A laser printer melts steel and nickel-alloy powder onto a removable base plate, which later leaves the machine with the finished part on it.

- The first layer must weld to the plate. Layers are 25 to 75 µm thick.
- It sinks in a cold square bore of 424 mm with R8 corners at the top.
- Below it lies a flat heater plate with four M10 threads on a square of 380 mm. The build plate reaches 175 °C.
- The operator fixes it and levels it to the powder blade from above. Nothing may stand above its top, as the blade sweeps over it.
- Load: 800 kg of part and powder, spread over the top.
- With a build 450 mm high, it leaves upright through a doorway that clears 515 mm above the floor.
- Lifting tongs hold it by an M10 stud in the middle of its left and right edges.
- One with each machine, 40 a year.

316L is a low-carbon stainless steel that takes welds from steel and nickel alloys. The plate is cut from stock, milled, and ground on top.

It measures 420 x 420 mm. At 175 °C it grows by about 1 mm, which the 2 mm gap on each side absorbs. Square corners would touch the bore's R8, so they are cut off by 6 mm. A 2 mm chamfer below leads the plate into the bore.

Four M10 screws hold it, their heads sunk below the blade's path. Beside each, on a 348 mm square, a jack screw in the plate's own thread sets the level; a key reaches it through a 12 mm hole.

The plate then stands on four points, so thickness matters. At 40 mm, 800 kg bends it by 5 W L³ / (384 E I) = 0.01 mm in each direction, so its middle sinks by about 0.02 mm. At 20 mm it would be 0.16 mm, twice the thickest layer.

The left and right edges have three M10 threads each for the tongs: one in the middle and one 100 mm to either side. The middle studs can carry the whole load, 4.2 kN each: 4,200 / 58 mm² = 72 MPa of shear in the stud. On them alone the plate could tip over: they lie in one line, and with a full build the centre of gravity is about 230 mm above it. The outer studs keep it upright. If it leans by 10°, the load turns it with 8,400 N x 0.23 m x sin 10° = 335 N m, which puts 335 / (2 x 0.2 m) = 840 N on each of the four. The tongs' designer is asked for these two further studs a side; until the tongs have them, they must not lift a plate with a build on it.

CAD program (CadQuery, mm):

```python
"""Build plate."""

import cadquery as cq

BOTH = (-1, 1)
PLATE = 420
PLATE_T = 40
CLEARANCE = {3: 3.4, 4: 4.5, 5: 5.5, 6: 6.6, 8: 9, 10: 11, 12: 13.5}
CAP = "ISO4762"
HEADS = {  # diameter, height, key
    CAP: {3: (5.5, 3, 2.5), 4: (7, 4, 3), 5: (8.5, 5, 4), 6: (10, 6, 5), 8: (13, 8, 6), 10: (16, 10, 8), 12: (18, 12, 10)},
}


def corners(u, v, at=(0, 0)):
    return [(at[0] + i * u, at[1] + j * v) for i in BOTH for j in BOTH]


PLATE_SCREWS_AT = corners(190, 190)
PLATE_SCREW_D, PLATE_SCREW_SUNK = 10, 19
JACK_D, JACK_L, JACKS_AT = 10, 20, corners(174, 174)
STUDS_AT = [(k * 100, 0) for k in BOTH + (0,)]  # along an edge, from its middle

plate = (
    cq.Workplane("XY")
    .rect(PLATE, PLATE)
    .extrude(-PLATE_T)
    .edges("|Z")
    .chamfer(6)
    .faces("<Z")
    .edges()
    .chamfer(2)  # leads it into the bore
)

for side in ("<X", ">X"):  # M10 for the lifting tongs' studs; the outer ones keep the plate from tipping over
    plate = plate.faces(side).workplane(origin=(0, 0, -PLATE_T / 2)).pushPoints(STUDS_AT).hole(10, 22)

plate = (
    plate.faces(">Z")
    .workplane(origin=(0, 0, 0))
    .pushPoints(PLATE_SCREWS_AT)
    .cboreHole(CLEARANCE[PLATE_SCREW_D], HEADS[CAP][PLATE_SCREW_D][0] + 2, PLATE_SCREW_SUNK)
)

# a jack screw beside each screw levels the plate to the blade
plate = (
    plate.faces(">Z")
    .workplane(origin=(0, 0, 0))
    .pushPoints(JACKS_AT)
    .cboreHole(JACK_D, JACK_D + 2, PLATE_T - JACK_L)
)

result = plate
```
